A gearmotor swings the thumb of a prosthetic hand round the palm. Its pinion is also the slipping part of an overload clutch.

- It drives an aluminium gear sector of 49 teeth, module 0.6, pressure angle 20°, profile shift −0.3, 3.04 mm thick. The centre distance is 18.9 mm.
- It sits on a 5 mm steel stem, between a steel flange of 9.6 mm and a steel washer of 10.4 mm, which turn with the stem.
- Springs press the three together with 300 N. The pinion should slip at about 0.25 N m.
- It turns slowly, below 40 rpm, indoors and greased.
- 60 a year.

Centre distance and sector leave 14 teeth. At 20° so few teeth would be undercut, so the pinion gets a profile shift of +0.3. This matches the sector's −0.3 and keeps the centre distance. It also raises the root diameter to 7.26 mm, which leaves 1.1 mm of metal over the bore.

Both end faces are clutch faces. With 300 N, a friction of 0.12, two faces and a mean radius of 3.5 mm, the clutch slips at 0.25 N m. Phosphor bronze suits this, because it slides on the steel flange and washer without seizing.

The pinion is 4 mm wide, about half a millimetre more than the sector on each side, so a small error in height costs no tooth contact. The blank is turned and its bore reamed to 5.03 mm, so that it can slip on the stem. The teeth are then hobbed on that bore and run true to it.

The model, in build123d:

```python
"""Swing pinion."""

from math import acos, cos, degrees, pi, radians, sin, tan
from build123d import *

ADD = Mode.ADD
CUT = Mode.SUBTRACT
Z = Vector(0, 0, 1)
SIDES = (-1, 1)
RUN = 0.03
MODULE, PRESSURE_ANGLE, BACKLASH = 0.6, 20, 0.05
LEAD = pi * MODULE
PINION_TEETH = 14
SWING_SHIFT = 0.3
PINION_W = 4
CLUTCH_STEM = 5


def polar(r, angle):
    return (r * cos(radians(angle)), r * sin(radians(angle)))


def along_z(sketch, z0, z1, mode=ADD):
    extrude(Plane.XY.offset(z0) * sketch, z1 - z0, dir=Z, mode=mode)


def boss(at, way, d, length, mode=ADD, place=Location()):
    add(place * Solid.make_cylinder(d / 2, length, Plane(origin=at, z_dir=way)), mode=mode)


def bore(at, way, d, length, place=Location()):
    boss(at, way, d, length, CUT, place)


def gear_sketch(teeth, shift=0):
    """Involute teeth, the first centred on +x."""
    pitch_r, angle = MODULE * teeth / 2, radians(PRESSURE_ANGLE)
    base, root, tip = pitch_r * cos(angle), pitch_r + (shift - 1.25) * MODULE, pitch_r + (shift + 1) * MODULE
    start = max(base, root)

    def half(r):
        roll = acos(min(base / r, 1))
        return degrees((LEAD / 2 + 2 * shift * MODULE * tan(angle) - BACKLASH) / (2 * pitch_r) + tan(angle) - angle - tan(roll) + roll)

    with BuildSketch() as sketch:
        with BuildLine():
            for k in range(teeth):
                middle, step = 360 * k / teeth, 360 / teeth
                for side in SIDES:
                    ThreePointArc(*(polar(r, middle + side * half(r)) for r in (start, (start + tip) / 2, tip)))
                    if start > root:
                        Line(*(polar(r, middle + side * half(start)) for r in (root, start)))
                ThreePointArc(*(polar(tip, middle + side * half(tip)) for side in (-1, 0, 1)))
                ThreePointArc(*(polar(root, middle + a) for a in (half(start), step / 2, step - half(start))))
        make_face()
    return sketch.sketch.face()


with BuildPart() as pinion:
    along_z(gear_sketch(PINION_TEETH, SWING_SHIFT), 0, PINION_W)
    bore((0, 0, 0), Z, CLUTCH_STEM + RUN, PINION_W)

result = pinion.part
```
